Driven tyre for a very light solar toy car.

- Rim: nylon, 6.6 mm in diameter and 2.7 mm wide. A bead runs round its middle, 0.9 mm wide at the foot and 0.2 mm high.
- The axle must run 4.8 to 5.0 mm above the floor.
- About 42 mN of weight rests on the two driven wheels together, and they push with up to 15 mN when the car starts on a smooth, dry floor. They must not spin.
- It is fitted by hand without glue, and must neither turn on the rim nor walk off it.
- Two per car, 100,000 a year.

Starting without wheelspin takes a grip of 15 / 42 = 0.36. Natural rubber on a dry floor gives well over that; a hard plastic tread would be marginal.

The outside diameter is moulded at 9.6 mm, twice the lowest axle height. Stretched on the rim it grows by about 0.2 mm, which lifts the axle by 0.1 mm. The bore is moulded at 6.3 mm for a 6.6 mm rim, so the tyre is stretched by about 5%. That holds it without glue, and fingers can still roll it on. A groove 0.25 mm deep takes the rim's 0.2 mm bead and keeps the tyre from walking sideways.

It is as wide as the rim, 2.7 mm, and its outer edges are rounded by 0.45 mm. The section is alike on both sides, so it can't be fitted the wrong way round. The ring is compression moulded, and the rubber stretches off the core that forms the groove.

CAD program (CadQuery, mm):

```python
"""Rear tyre."""

import cadquery as cq

TYRE_W, TYRE_T, TYRE_R, TYRE_STRETCH = 2.7, 1.5, 0.45, 0.3
BEAD_W, BEAD_H = 0.9, 0.2  # keeps the tyre on its rim
REAR_D = 9.6
d = REAR_D

bore, middle = d / 2 - TYRE_T - TYRE_STRETCH / 2, TYRE_W / 2
ring = (
    cq.Workplane("XZ")
    .polyline([
        (bore, 0),
        (d / 2, 0),
        (d / 2, TYRE_W),
        (bore, TYRE_W),
        (bore, middle + BEAD_W / 2 + 0.05),
        (bore + BEAD_H + 0.05, middle + BEAD_W / 2 - BEAD_H),
        (bore + BEAD_H + 0.05, middle - BEAD_W / 2 + BEAD_H),
        (bore, middle - BEAD_W / 2 - 0.05),
    ])
    .close()
    .revolve(360, (0, 0, 0), (0, 1, 0))
    .edges(cq.selectors.RadiusNthSelector(-1))
    .fillet(TYRE_R)
)

result = ring
```
